- Job: the open vessel of a combustion boat. It holds up to 10 g of powder in a tube furnace; at least 8 mL to the brim.
- Datum: x runs from the nose tip, z up from the lowest line of the underside.
- Furnace tube: smallest bore 34 mm. The vessel lies loose in it, rolls back upright from a 20 degree tilt, and rides nose first over a 1 mm step.
- Pull ring, quartz glass: 12 mm outside, 8 mm inside, edges rounded 0.2 mm. Its axis is vertical at x = 55.8 mm on the centre line; its faces are at z = 10.5 and 14.5 mm. It is joined for good to the vessel's end, top face flush with the rim.
- Loads: 5 N pull along x through the ring; 50 N finger squeeze across the sides.
- Heat: 1,000 °C, entered from cold within a minute, in oxygen or vacuum.
- Brushed clean, so no tight inside corners.
- Mass at most 11 g.
- 2,000 a year.

Fast heating and a ring of quartz glass both point to quartz glass: it expands very little, and like glass fuses to like without filler.

I close a 30 × 2 mm tube at both ends on a glass lathe and slit it along its axis. A 1 mm cut leaves two troughs, each 14.5 mm high, which matches the ring's top face. The round underside rights itself, and the 15 mm nose climbs the step.

With a 51 mm body it holds 9.6 mL and weighs about 9.9 g. A squeeze of 50 N, shared over the length, gives about 20 MPa in the 2 mm wall, to be tested.

The ring end is a blunt cone, 3 mm thick because glass gathers there. The ring's seat is 1.2 mm deep, with 1.8 mm of glass behind it and a 0.5 mm weld fillet round and under the ring. Inside, no hollow is tighter than 4 mm radius. The rim's edges are rounded 0.5 mm to remove chips from the slit.

CAD program (build123d, mm):

```python
"""Trough."""

from math import cos, radians, tan
from build123d import *

TUBE_D = 30  # slides in the 34 bore of a 40 furnace tube, or any larger one
WALL = 2
BODY_L = 51
KERF = 1  # the slit that parts the tube into two troughs
END_SLOPE = 28  # the cone at the ring end, in degrees from square
END_WALL = 3  # glass gathers where the tube is necked down
SHOULDER_R = 11
COLLAR_D = 8  # crest of the swelling round the weld, tooled on the lathe
COLLAR_R = 2
BLEND_R = 4
RIM_R = 0.5  # edges bevelled, then fire-polished
RING_D = 12
RING_T = 4  # bears a hook that leans on it
RING_SINK = 1.2  # pushed this far into the trough's softened tip
RING_EDGE_R = 0.2  # fire-polished edges
WELD_R = 0.5  # the tip's glass flows into a fillet round the ring's root
WELD_BITE = 0.05  # the fillet's toe melts so far into the ring
TUBE_R = TUBE_D / 2
HEIGHT = TUBE_R - KERF / 2
SLOPE = tan(radians(END_SLOPE))
APEX_X = BODY_L + COLLAR_D / 2 * SLOPE
RING_X = BODY_L - RING_SINK + RING_D / 2
RING_Z = HEIGHT - RING_T  # flush with the rim, so both lie on one plate to be fused


def capsule_section(wall, end_wall):
    """Round nose, straight side, shoulder, cone and blunt tip, so far under the outside; y is the radius."""
    r = TUBE_R - wall
    tip = BODY_L - end_wall
    apex = APEX_X - end_wall / cos(radians(END_SLOPE))
    with BuildSketch() as section:
        with BuildLine():
            RadiusArc((wall, 0), (TUBE_R, r), r)
            Polyline((TUBE_R, r), (apex - r * SLOPE, r), (tip, (apex - tip) / SLOPE), (tip, 0), (wall, 0))
        make_face()
        fillet(section.vertices().group_by(Axis.Y)[-1].sort_by(Axis.X)[-1], SHOULDER_R - end_wall)
    return section.sketch


def outer_section():
    with BuildSketch() as section:
        add(capsule_section(0, 0))
        with Locations((BODY_L - COLLAR_R, COLLAR_D / 2)):
            Circle(COLLAR_R)
        collar_foot = section.vertices().sort_by_distance((BODY_L, COLLAR_D))[0]
        fillet(collar_foot, BLEND_R)
    return section.sketch


def inner_section():
    with BuildSketch() as section:
        add(capsule_section(WALL, END_WALL))
        fillet(section.vertices().group_by(Axis.X)[-1].sort_by(Axis.Y)[-1], BLEND_R)
    return section.sketch


def ring_disc(thickness, under=0):
    """The ring's outside in its place on the trough, so far under size."""
    with BuildPart() as disc:
        with BuildSketch(Plane((RING_X, 0, RING_Z + under))):
            Circle(RING_D / 2 - under)
        extrude(amount=thickness - 2 * under)
        fillet(disc.edges().filter_by(GeomType.CIRCLE), RING_EDGE_R)
    return disc.part


with BuildPart() as trough:
    with BuildSketch(Plane.XY.offset(TUBE_R)):
        add(outer_section())
        add(inner_section(), mode=Mode.SUBTRACT)
    revolve(axis=Axis((0, 0, TUBE_R), (1, 0, 0)))  # round underside with no foot
    add(ring_disc(2 * (TUBE_R - RING_Z), WELD_BITE))
    fillet(trough.edges(Select.NEW), WELD_R)  # the weld runs on under the ring
    split(bisect_by=Plane.XY.offset(HEIGHT), keep=Keep.BOTTOM)
    fillet(trough.faces().sort_by(Axis.Z)[-1].edges(), RIM_R)
    add(ring_disc(RING_T), mode=Mode.SUBTRACT)  # the seat that the ring presses for itself

result = trough.part
```
